Between a clamping block and a welding torch's swivel head sits a short adjustable link. The welder slides it to set the torch's distance.

- Clamping block: split bore, 22 mm H8, 30 mm long.
- Swivel head: a blind bore, 14 mm across and 15 mm deep, joined for good. A 4 mm dowel crosses it 7 mm from the mouth.
- The head's mouth must be adjustable from 35 to 70 mm beyond the block's face, with the block's whole bore gripping throughout.
- Load: 49 N, 28 mm beyond the head's mouth and 37 mm to one side, in any direction as the arm is turned.
- The surface is clamped and slid daily among dust and spatter.
- Yearly need: 150.

At full reach the mouth is 70 mm from the block and the bore is 30 mm long, which together take 100 mm. If the large diameter were only that long, the 1 mm chamfer on its inner end would lie inside the bore, and the last 1 mm of the bore would not grip. So the large diameter is 101 mm long, and at full reach only the chamfer stands out of the block's far side.

It is turned from 6061 and measures 21.96 mm when coated, which slides in a 22 mm bore yet closes with little movement of the clamp. Hard anodising resists scoring. Half of the coat grows outward, so a coat 0.04 mm thick adds 0.04 mm to the diameter, which is all the play there is: for that coat the rod is turned to 21.92 mm. The model still has the coated size, 21.96 mm. The spigot and its cross hole are masked, to keep their fits.

The spigot is 14.04 mm by 14 mm. It presses into the head and leaves 1 mm at the bottom of the bore, so the shoulder seats on the mouth. A 4 mm reamed hole, 7 mm from the shoulder, takes the dowel. This matters because the load can twist the joint with 49 x 37 = 1.8 N m each time the torch is knocked or turned.

Bending at the shoulder is 49 x 46 mm = 2.3 N m, about 8 MPa on 14 mm, and about twice that if all of it reached the cross hole. Both ends are chamfered 1 mm.

The model, in build123d:

```python
"""Short rod."""

from build123d import *

X = Vector(1, 0, 0)
Y = Vector(0, 1, 0)
CUT = Mode.SUBTRACT
LEAD_IN = 0.5
EDGE = 1
ROD_D, ROD_PLAY = 22, 0.04
SHORT_ROD_LENGTH = 101  # full reach 70, the block's bore 30, and the end's chamfer beyond it
SPIGOT_D = 14
SPIGOT_L = 14


def facing(point, way, turn=0):
    """A place whose z axis points that way; its x axis is y where z lies along x, and x where z lies along y or z."""
    way = Vector(way).normalized()
    side = Y if abs(way.X) > 0.5 else X
    return Plane(point, side - way * side.dot(way), way).location * Rot(0, 0, turn)


def outline(corners):
    """A face through corners (u, v) or (u, v, radius)."""
    with BuildSketch() as sketch:
        with BuildLine():
            Polyline([c[:2] for c in corners], close=True)
        make_face()
        for u, v, radius in (c for c in corners if len(c) == 3 and c[2]):
            fillet(sketch.vertices().sort_by_distance((u, v, 0))[0], radius)
    return sketch.face()


def turned(profile, place=Location(), mode=Mode.ADD):
    """Revolves corners (radius, z) about the z axis of a place."""
    revolve(place * Plane.XZ.location * outline(profile), place.z_axis, mode=mode)


def boss(diameter, points, way, length, mode=Mode.ADD):
    with Locations([facing(p, way) for p in points]):
        Cylinder(diameter / 2, length, align=(Align.CENTER, Align.CENTER, Align.MIN), mode=mode)


def holes(diameter, points, way, depth):
    boss(diameter, points, way, depth, CUT)


def shaft_profile(steps, start=0, bore=0, edge=LEAD_IN):
    """Corners of a turned piece from its steps (diameter, z where it ends), chamfered at both ends."""
    corners, z = [], start
    for diameter, end in steps:
        corners += [(diameter / 2, z), (diameter / 2, end)]
        z = end
    (first, _), (last, _) = corners[0], corners[-1]
    return [(bore / 2, start), (first - edge, start), (first, start + edge), *corners[1:-1], (last, z - edge), (last - edge, z), (bore / 2, z)]


with BuildPart() as rod:
    turned(shaft_profile([(SPIGOT_D + 0.04, 0), (ROD_D - ROD_PLAY, SHORT_ROD_LENGTH)], start=-SPIGOT_L, edge=EDGE))
    holes(4, [(0, -SPIGOT_D, -SPIGOT_L / 2)], Y, 2 * SPIGOT_D)

result = rod.part
```
